A robot's hand needs a camera above its gripper and an ultrasonic ranger below, both looking forward. One plate carries them. Datum: midway between the two M3 screws that clamp it, 14 mm apart on a level line; z up, mm.

- Behind it: the wrist's flat face, 28 wide, from z = -20.5 to 11. In front: the gripper's frame, 23 wide, from -14 to 4.
- Camera, 20 g, on the front: two M2.5 screws from behind, 14 apart, at z = 24.
- Ranger, 8.5 g, centred at z = -31.5: a board of 45 x 20 x 1.6 behind the plate, with two transducers, 16 across and 12 long, 26 apart. Its holes are at (-20.5, -8) and (20.5, 8) from its centre, for 2.2 x 6.5 tapping screws.
- Two leads, 2.8 and 3 thick, pass from back to front on the +y side with their plugs already fitted.
- Two a year.

The sensors weigh under 30 g together, so thickness is set by handling, and 2 mm is enough. The plate is printed solid in PETG, front face down, with its bosses pointing up and no supports.

It is 48 mm wide where the ranger sits and tapers to 22 mm behind the camera. The transducers look out through 16.5 mm holes, with 1.8 mm of plate left between them and the ranger's screw holes.

The ranger's board stands on two bosses, 6.6 mm high. The transducers are 12 mm long, so they come out 3.4 mm in front of the plate and their sound is not masked by the hole. The tapping screws go through the board and bite about 4.9 mm into the bosses, in 1.8 mm holes.

A closed hole for the leads would have to pass their plugs. I cut a notch from the +y edge instead, 4 mm wide and 8 mm deep. Both leads lie in it one behind the other, and it ends 2 mm short of the wrist's face.

The model, in FreeCAD:

```python
"""Sensor plate: x forward, y to the left, z up. Its back is at x = 33.5, and the brief's datum at y = 0, z = 11, so heights here are 11 more than in the brief."""

import FreeCAD as App
import Part
from FreeCAD import Vector

CLEAR = {1.6: 1.8, 2.5: 2.9, 3: 3.4, 4: 4.5}  # clearance holes, ISO 273
TRANSDUCER_D = 16
FACE_X = 33.5
GRIPPER_SCREWS = [(-7, 11), (7, 11)]
NOTCH_Z, NOTCH_W, NOTCH_DEPTH = 3, 4, 8  # the leads of camera and gripper lie in the sensor plate's +y edge
SENSOR_T, SENSOR_HALF, SENSOR_TOP_HALF, SENSOR_Z = 2, 24, 11, (-31, 25, 44)
CAMERA_Z = 35
CAMERA_SCREWS = 14
SONAR_Z = -20.5
SONAR_PITCH = 26
SONAR_BOSS = 6.6
SONAR_HOLES = [(-20.5, -8), (20.5, 8)]
X = Vector(1, 0, 0)

bottom, shoulder, top = SENSOR_Z
bosses = [(y, SONAR_Z + z) for y, z in SONAR_HOLES]

outline = [(-SENSOR_HALF, bottom), (SENSOR_HALF, bottom), (SENSOR_HALF, shoulder), (SENSOR_TOP_HALF, top), (-SENSOR_TOP_HALF, top), (-SENSOR_HALF, shoulder)]
points = [Vector(FACE_X, y, z) for y, z in outline]
plate = Part.Face(Part.makePolygon(points + points[:1])).extrude(X * SENSOR_T)
plate = plate.makeFillet(2, [e for e in plate.Edges if e.BoundBox.XLength > SENSOR_T / 2])

holes = [(y, SONAR_Z, TRANSDUCER_D / 2 + 0.25) for y in (-SONAR_PITCH / 2, SONAR_PITCH / 2)]
holes += [(y, z, CLEAR[3] / 2) for y, z in GRIPPER_SCREWS]
holes += [(y, CAMERA_Z, CLEAR[2.5] / 2) for y in (-CAMERA_SCREWS / 2, CAMERA_SCREWS / 2)]
for y, z, r in holes:
    plate = plate.cut(Part.makeCylinder(r, SENSOR_T, Vector(FACE_X, y, z), X))

# open to the edge, so that the leads go in with their plugs on
r = NOTCH_W / 2
inner, outer = SENSOR_HALF - NOTCH_DEPTH + r, SENSOR_HALF + 1
a = Vector(FACE_X, inner, NOTCH_Z - r)
b = Vector(FACE_X, outer, NOTCH_Z - r)
c = Vector(FACE_X, outer, NOTCH_Z + r)
d = Vector(FACE_X, inner, NOTCH_Z + r)
notch = Part.Wire([
    Part.LineSegment(a, b).toShape(),
    Part.LineSegment(b, c).toShape(),
    Part.LineSegment(c, d).toShape(),
    Part.Arc(d, Vector(FACE_X, inner - r, NOTCH_Z), a).toShape(),
])
plate = plate.cut(Part.Face(notch).extrude(X * SENSOR_T))

# bosses for the ranger
plate = plate.multiFuse([Part.makeCylinder(2.5, SONAR_BOSS, Vector(FACE_X - SONAR_BOSS, y, z), X) for y, z in bosses]).removeSplitter()
for y, z in bosses:
    plate = plate.cut(Part.makeCylinder(0.9, SONAR_BOSS + SENSOR_T, Vector(FACE_X - SONAR_BOSS, y, z), X))

result = plate.removeSplitter()
Part.show(result)
```
